- This part frames the open end of a gate valve's vacuum case. A removable bonnet closes it and carries the whole mechanism, which is drawn out through it at overhaul.
- Datum: the joint face with the bonnet, at the centre of the opening; x along the long side.
- Case: a welded sheet tube, 194 × 37 mm outside with 6 mm corners and 188 × 31 mm inside with 3 mm corners. It ends 7 mm behind the joint face and must be joined leak-tight.
- Bonnet: flat, 222 × 62 mm, with M6 threads at x ±14, ±42, ±73 and ±93 on y ±25, and at x ±104 on y ±12.5. Its screws come from the case side.
- Seal: an FKM O-ring, 138 × 2.5 mm, between the two faces.
- The mechanism measures 187.4 × 30.4 mm over its wheels.
- Vacuum inside, 1 bar outside, 150 °C bake.
- Quantity: 400 a year.

The joint must seal again after every overhaul, so it needs a stiff, flat face. I mill it from 304 flat bar, which welds to the case and needs no pattern or die.

- **Outline.** 222 × 62 mm matches the bonnet. The 20 holes are 6.6 mm, clearance for M6.
- **Opening.** 188 × 31 mm with 3 mm corners continues the case's inside without a step, so the wheels slide out freely.
- **Socket.** It is 8 mm deep and 0.1 mm larger than the case all round, which locates the case for welding.
- **O-ring groove.** 1.9 mm deep squeezes the cord by (2.5 − 1.9) / 2.5 = 24%. At 3.2 mm wide the cord fills 4.9 / 6.1 = 81% of it, which leaves room for the rubber to grow in the bake. The groove follows the opening and stays 1.7 mm or more from the screw holes.
- **15 mm thickness.** Socket and groove overlap in plan, and 5.1 mm of metal remains between them.

The model, in FreeCAD:

```python
"""Body flange. The sealing face lies on z = 0."""

import FreeCAD as App
import Part
from FreeCAD import Vector

WELD_GAP = 0.1
M6_CLEAR = 6.6
CASE_W, CASE_T, WALL, BEND_R = 194, 37, 3, 3
PLATE_L, PLATE_W, PLATE_T, PLATE_R = 222, 62, 15, 3
SOCKET = 8  # the case's seat in the body flange
GLAND_W = 3.2
GLAND_DEEP = 1.9
GLAND_OFF = 2.9
SIDE_BOLTS, SIDE_ROW = (14, 42, 73, 93), 25
END_BOLT = (104, 12.5)
BOLTS = [(i * x, j * y) for x, y in [(x, SIDE_ROW) for x in SIDE_BOLTS] + [END_BOLT] for i in (1, -1) for j in (1, -1)]
ROOM_W, ROOM_T = CASE_W - 2 * WALL, CASE_T - 2 * WALL


def rounded_block(length, width, radius, z, height):
    """A block centred on the z axis, standing on z, with rounded upright edges."""
    block = Part.makeBox(length, width, height, Vector(-length / 2, -width / 2, z))
    uprights = [e for e in block.Edges if e.BoundBox.ZLength > height / 2]
    return block.makeFillet(radius, uprights)


def room(grow, z, height):
    """The case's inside outline, grown all round."""
    return rounded_block(ROOM_W + 2 * grow, ROOM_T + 2 * grow, BEND_R + grow, z, height)


flange = rounded_block(PLATE_L, PLATE_W, PLATE_R, -PLATE_T, PLATE_T)
flange = flange.cut(room(0, -PLATE_T, PLATE_T))
flange = flange.cut(room(WALL + WELD_GAP, -PLATE_T, SOCKET))

gland = room(GLAND_OFF + GLAND_W / 2, -GLAND_DEEP, GLAND_DEEP)
gland = gland.cut(room(GLAND_OFF - GLAND_W / 2, -GLAND_DEEP, GLAND_DEEP))
flange = flange.cut(gland)

for x, y in BOLTS:
    flange = flange.cut(Part.makeCylinder(M6_CLEAR / 2, PLATE_T, Vector(x, y, -PLATE_T)))

result = flange
Part.show(result)
```
